This part closes the sloping front of a hollow gusset at the foot of a robot's post. Measured from the corner between post face and foot plate:

- Two upright side walls, 3 mm thick, with their outer faces 196 mm apart. Their edge starts at the post 938 mm up, runs 20 mm out level, then falls straight to the plate 320 mm out. The corner has a 4 mm radius.
- Floor anchors with 37 mm washers stand 303 mm out and 140 mm to either side of the middle. They must stay free for a spanner.
- Welded to walls, post and plate, then painted. Hands and feet pass close by.
- The gusset's toe carries up to 9.5 kN.
- 240 a year.

One strip with one bend covers both the level top and the slope, so there is no seam at the corner. It is laser-cut from 3 mm S235 and bent 72 degrees to an inside radius of 4 mm, which sits on the walls' rounded corner.

I make it 200 mm wide. That leaves a 2 mm ledge outside each wall for a fillet weld, and 21 mm to the anchors' washers. Along the slope 9.5 kN becomes 10 kN; over 200 × 3.04 mm that is 16 MPa, so thicker sheet would gain nothing.

The lower end is cut square to the strip. Its outer edge therefore stands about 1 mm off the plate and opens a small groove for the weld. The open edges are dressed, since people brush past them.

The model, in CadQuery:

```python
"""Foot side strap. Origin in the corner between post face and foot plate, midway between the walls: x points out from the post, y up, z across the width."""

import math
import cadquery as cq

T3 = 3.04
FOOT_GUSSET = [(0, 938), (20, 938), (320, 0)]
FOOT_SIDE_W = 200


def bend_radius(thick):
    return math.ceil(thick * 1.2)


line = FOOT_GUSSET
width = FOOT_SIDE_W

start, bend, end = line
length = math.dist(bend, end)
# unit normal of the sloping leg, towards the outside of the bend
nx, ny = (bend[1] - end[1]) / length, (end[0] - bend[0]) / length
outer_bend = (bend[0] + nx * T3 / (1 + ny), bend[1] + T3)

result = (
    cq.Workplane("XY")
    .polyline([
        *line,
        (end[0] + nx * T3, end[1] + ny * T3),
        outer_bend,
        (start[0], start[1] + T3),
    ])
    .close()
    .extrude(width / 2, both=True)
    .edges(cq.selectors.NearestToPointSelector((*bend, 0)))
    .fillet(bend_radius(T3))
    .edges(cq.selectors.NearestToPointSelector((*outer_bend, 0)))
    .fillet(bend_radius(T3) + T3)
)
```
